Cables enter a robot's hollow upper arm near the elbow, and two of them leave again at once for the elbow motor. This part closes the opening there and carries the fittings. Positions are from the opening's centre, x along the arm.

- Opening: 138 × 78 mm in an aluminium casting, with a milled land round it, about 179 × 119 mm outside. M5 threads lie at (±78, ±48).
- Conduit socket at (−28, 0): 76 mm square flange, 6 mm thick, four M5 × 10 screws on a 62 mm square, and a 44 mm body that reaches inside. Its elbow must point 150° clockwise from +x.
- Two cable glands, M25 × 1.5 and M20 × 1.5, with 29 and 24 mm hexagons, on the +x side.
- The conduit tugs at its socket as the elbow turns. IP40.
- Needed: 300 a year.

A flat plate holds all three fittings and lifts off with them, which gives a hand's way to the cables behind. S235 is cut by laser, tapped and painted. A folded or cast cover would add nothing, since the land is flat.

At 176 × 116 mm it covers 19 mm of land all round, and four 5.5 mm holes sit over the arm's threads. The 5 mm thickness gives the glands just over three turns of their 1.5 mm thread. It also holds the socket's screws: an M5 × 10 passes the 6 mm flange and ends 4 mm into the plate, so it never reaches the casting behind.

The socket's 46 mm window and its square of threads are turned to point the elbow as asked. The glands go at (50, 20) and (50, −20). Forty millimetres between them leaves about 9 mm between the hexagons' corners, with the larger one toward +y.

The model, in CadQuery:

```python
"""Root hatch."""

import cadquery as cq

CLEAR = {3: 3.4, 4: 4.5, 5: 5.5, 6: 6.6, 8: 9, 10: 11, 12: 13.5, 16: 17.5, 20: 22}  # ISO 273, medium

HARNESS_HOLE = 46
FITTING_BOLTS = (62, 62)
HATCH_PLATE = 5
ROOT_HATCH = (176, 116)
HATCH_BOLTS = (ROOT_HATCH[0] - 20, ROOT_HATCH[1] - 20)
ARM_FITTING = (-28, 0, HATCH_PLATE)
ROOT_GLANDS = [(20, 25), (-20, 20)]  # the elbow motor's power and signal

top = cq.Workplane("XY", origin=(0, 0, HATCH_PLATE))
arm_fitting = cq.Workplane("XY", origin=ARM_FITTING).transformed(rotate=(0, 0, -150))

plate = (
    cq.Workplane("XY")
    .box(*ROOT_HATCH, HATCH_PLATE, centered=(True, True, False))
    .edges("|Z")
    .fillet(10)
    .copyWorkplane(top)
    .rarray(*HATCH_BOLTS, 2, 2)
    .hole(CLEAR[5])
    .copyWorkplane(arm_fitting)
    .pushPoints([(0, 0)])
    .hole(HARNESS_HOLE)
    .copyWorkplane(arm_fitting)
    .rarray(*FITTING_BOLTS, 2, 2)
    .hole(5)
)

for y, size in ROOT_GLANDS:
    plate = plate.copyWorkplane(top).pushPoints([(50, y)]).hole(size)

result = plate
```
